An RF coil has to be held in place above a flat ceramic window, and cooled there. Heights are from the window's face.

The coil is 6 mm copper tube, three turns at a mean radius of 80, rising from z 9 to z 45. It carries 13.56 MHz at 8 kV peak and may reach 125 °C. In the middle stands a gas nozzle with a foot 34 across and 5 high; above the foot a collar of 45 can hold a part down.

Three combs, 12 wide, keep the turns apart from outside, at 30, 150 and 270° and at mid-heights 31, 23 and 27. Each is fixed inward between the turns by two M3 screws, one 6 above and one 6 below its middle. Fans blow air down over the coil and into its middle; it must reach both turns and window. One per machine, 30 machines a year.

PTFE loses little power at 13.56 MHz and stands well over 125 °C. At 30 a year the sleeve is turned as a cup from moulded rod and then drilled.

The outside is 152, so the coil slips over it with 1 all round when both are cold. Hot, nearly all of that is needed: from 20 to 125 °C PTFE grows by about 1.4%, or 2.1 on the diameter, and the copper coil by only 0.3. That takes 0.9 of the gap and leaves about 0.1. A sleeve of 153.6, with a gap of 0.2 when cold, would press on the turns by 0.7 all round. The combs stand on the sleeve, and so 0.8 further in than on one of 153.6; their designer is asked to cut the notches 7.3 deep instead of 6.5. The cup is 80 high with a wall of 7, which is enough for M3 threads cut right through it.

The floor is 5 thick with a hole of 34.2. It fits round the nozzle's foot, and the collar traps it, so no screw is needed near the window.

Twelve ports of 24 at z 22 let air out between the turns. They start at 15° and repeat every 30°, which leaves webs of 16 where the combs sit. Six holes of 32 in the floor bring the air onto the window.

The model, in OpenSCAD:

```openscad
// Coil sleeve.

$fn = 96;
eps = 0.01;

SOCKET_PLAY = 0.2;
CHAMBER_Z = 455;
FLOOR_T = 35;
FLOOR_Z = CHAMBER_Z + FLOOR_T;
BORE_DEPTH = 220;
SEAT_Z = FLOOR_Z + BORE_DEPTH;
WINDOW_T = 25;
WINDOW_DROP = 30;
WINDOW_Z = SEAT_Z - WINDOW_DROP;
RECESS_Z = WINDOW_Z + WINDOW_T;

// 1.9 uH
COIL_R = 80;
COIL_PITCH = 12;
COIL_TURNS = 3;
COIL_TUBE = 6;
COIL_Z = 714;
COIL_TOP = COIL_Z + COIL_PITCH * COIL_TURNS;

FORMER_H = 80;
FORMER_FLOOR = 5;
FORMER_BORE = 138;
FORMER_VENT = 32;
FORMER_VENTS = circle_of(94, 6);
COIL_GAP = 1;  // all round when cold; at 125 C the PTFE takes up 0.9 of it
FORMER_D = 2 * (COIL_R - COIL_GAP) - COIL_TUBE;
COIL_START = 90;
FORMER_CHAMFER = 2;

// the air passes between the turns and on over the window
FORMER_PORT = 24;
FORMER_PORT_Z = 22;
FORMER_PORTS = [15:30:345];

COMB_ANGLES = [60, 180, 300];
COMB_SCREWS = [-COIL_PITCH / 2, COIL_PITCH / 2];
COMB_SCREW = 3;
NOZZLE_FLANGE = 34;

function circle_of(d, count, start = 0) =
    [for (k = [0:count - 1]) let (a = start + 360 * k / count) d / 2 * [cos(a), sin(a)]];

// Height of a comb's middle on the sleeve; it climbs with the coil.
function comb_z(a) = (COIL_Z + COIL_TOP) / 2 + COIL_PITCH * (a - 180) / 360 - RECESS_Z;

module disc(d, z0, z1) {
    translate([0, 0, z0])
        cylinder(d = d, h = z1 - z0, $fn = 288);
}

module former() {
    disc(FORMER_D, 0, FORMER_H - FORMER_CHAMFER);
    translate([0, 0, FORMER_H - FORMER_CHAMFER])
        cylinder(r1 = FORMER_D / 2, r2 = FORMER_D / 2 - FORMER_CHAMFER, h = FORMER_CHAMFER, $fn = 288);
}

module vents() {
    for (p = FORMER_VENTS)
        translate([p[0], p[1], -eps])
            cylinder(d = FORMER_VENT, h = FORMER_FLOOR + 2 * eps);
}

module ports() {
    for (a = FORMER_PORTS)
        rotate([0, 0, a])
            translate([FORMER_D / 2, 0, FORMER_PORT_Z])
                rotate([0, 90, 0])
                    cylinder(d = FORMER_PORT, h = FORMER_PORT, center = true);
}

// Tapped holes, drawn at the thread's major diameter.
module comb_taps() {
    for (a = COMB_ANGLES, dz = COMB_SCREWS)
        rotate([0, 0, COIL_START + a])
            translate([FORMER_D / 2 + eps, 0, comb_z(a) + dz])
                rotate([0, -90, 0])
                    cylinder(d = COMB_SCREW, h = FORMER_D - FORMER_BORE + eps);
}

module sleeve() {
    difference() {
        former();
        disc(FORMER_BORE, FORMER_FLOOR, FORMER_H + eps);
        disc(NOZZLE_FLANGE + SOCKET_PLAY, -eps, FORMER_FLOOR + eps);
        vents();
        ports();
        comb_taps();
    }
}

sleeve();
```
